Between the two ballast tanks on each side of a dredging vehicle there is a gap that should carry permanent buoyancy. We want at least 400 kg of lift from a row of blocks in each gap, with two gaps per vehicle.

The gap is 1,260 mm long between the tank walls. Across, upright tubes leave 991 mm. The blocks stand on two flat steel bars, and there is 690 mm of height, but keep the upper third free for another float.

Depth is 80 m, so 8 bar, for weeks at a time. The row is slid in from the end of the cage as one piece. One vehicle a year. Blocks should be light enough for two people to handle.

Lift that must survive 8 bar for weeks needs closed cells and no skin to puncture. Rigid buoyancy foam of 150 kg/m³ crushes only above 25 bar, and each cubic metre lifts 850 kg.

Each slab is 210 mm thick, 980 mm wide and 430 mm high. Six of them, glued face to face, fill the 1,260 mm, and the tanks steady the row from both ends. The width leaves over 5 mm a side to slide past the tubes. The height gives 6 × 0.0885 m³ × 850 = 451 kg, a little over the 400 asked, and leaves 260 mm above.

Under water the row pushes up, off the bars, so its two middle slabs are glued to them. The bars are 60 mm wide and the two slabs cover 420 mm of each, 50,400 mm² in all. The lift of 451 kg, 4.4 kN, pulls on that with 0.09 N/mm². The other float, glued on top of the row, pulls on the same joint: if it fills the 260 mm it adds 273 kg, and both together, 7.1 kN, pull with 0.14 N/mm². Foam of this density holds over 1 N/mm².

One slab weighs 13 kg, so handling is no trouble. The glued row weighs 80 kg, too much for two people to lift, so it is brought to the end of the cage on a lift table and pushed in from there. Glue spread beforehand would be wiped off on the way, so the row is wedged up 20 mm once it is in its place, and let down on fresh glue. They are sawn from stock blocks; a mould for twelve would never pay. The four upright edges are rounded to 6 mm, as sharp foam corners crumble when the row is pushed in.

The part in FreeCAD (millimetres):

```python
"""Side slab."""

import FreeCAD as App
import Part
from FreeCAD import Vector

TANK_X = (630, 2990)
TANK_HALF = 490
SIDE_SLABS, SIDE_SLAB_H, SLAB_EDGE = 6, 430, 6
FOAM = {"Side slab": (2 * TANK_X[0] / SIDE_SLABS, 2 * TANK_HALF, SIDE_SLAB_H, SLAB_EDGE)}  # section, length, edge


def foam_block(name):
    width, height, length, edge = FOAM[name]
    foam = Part.makeBox(width, height, length, Vector(-width / 2, -height / 2, 0))
    upright = [e for e in foam.Edges if e.BoundBox.ZLength > length / 2]
    return foam.makeFillet(edge, upright)


result = foam_block("Side slab")
Part.show(result)
```
